Design the plate that carries a load wheel's axle on a counterbalanced stacker. Two a truck, 600 a year, the same piece left and right.

Take x from the truck's centre line, y from its tail, z from the ground. The axle is 40 mm in diameter at y 1,405, z 110, with a 56 mm head on the inner side and a 52 mm collar on the outer. The wheel is 220 mm in diameter; its inner face is at x 382 and the middle of its tread at x 422. The mast fills everything inside x 350 as far as y 1,335.

The plate joins a rear wall at y 831, stands on a floor whose top is at z 85.4 and which ends at y 1,262, and lies under a leg plate at z 212.3 that reaches y 1,365. The wheel pushes up with 18.8 kN. Keep at least 40 mm off the ground.

Between the mast at x 350 and the wheel at x 382 there are 32 mm. A 25.4 mm plate at x 353 leaves 3 mm to the mast and 3.6 to the wheel. The next stock thickness, 31.75 mm, would leave almost nothing.

The wheel's force acts 56 mm outside the plate's middle and so twists it with 1.06 kN m. Where the leg plate ends, the section is about 164 mm high, and the twist gives some 30 MPa. S355 takes that easily and welds well.

The outline is plasma-cut. It is a straight beam from the rear wall, deepening round the axle: 42 mm of steel lie under the bore and the lower edge stays 48 mm off the ground. Radii of 50 and 70 mm round the nose.

A plasma-cut hole is too rough to seat an axle, so the 40 mm bore is milled. No other face needs machining.

The part in CadQuery (millimetres):

```python
"""Cheek. Carries the load wheel's axle.

y and z are the truck's; x = 0 is the inner face of the right plate, 353 from the truck's centre line.
"""

import cadquery as cq

T13 = 12.7
T19 = 19.05
T25 = 25.4
GROUND = 60
FLOOR_TOP = GROUND + T25
LEG_TOP = 225
LEG_END = 1262
REAR_WALL_Y = 812
AXLE_Y = 1405
WHEEL_R = 110
AXLE_D = 40

start, top = REAR_WALL_Y + T19, LEG_TOP - T13
end = AXLE_Y + 75

result = (
    cq.Workplane("YZ")
    .moveTo(start, FLOOR_TOP)
    .lineTo(LEG_END, FLOOR_TOP)
    .lineTo(LEG_END, GROUND)
    .lineTo(AXLE_Y - 50, 48)
    .lineTo(end - 50, 48)
    .tangentArcPoint((end, 48 + 50), relative=False)
    .lineTo(end, 240 - 70)
    .tangentArcPoint((end - 70, 240), relative=False)
    .lineTo(AXLE_Y - 38, 240)
    .lineTo(AXLE_Y - 38, top)
    .lineTo(start, top)
    .close()
    .moveTo(AXLE_Y, WHEEL_R)
    .circle(AXLE_D / 2)
    .extrude(T25)
)
```
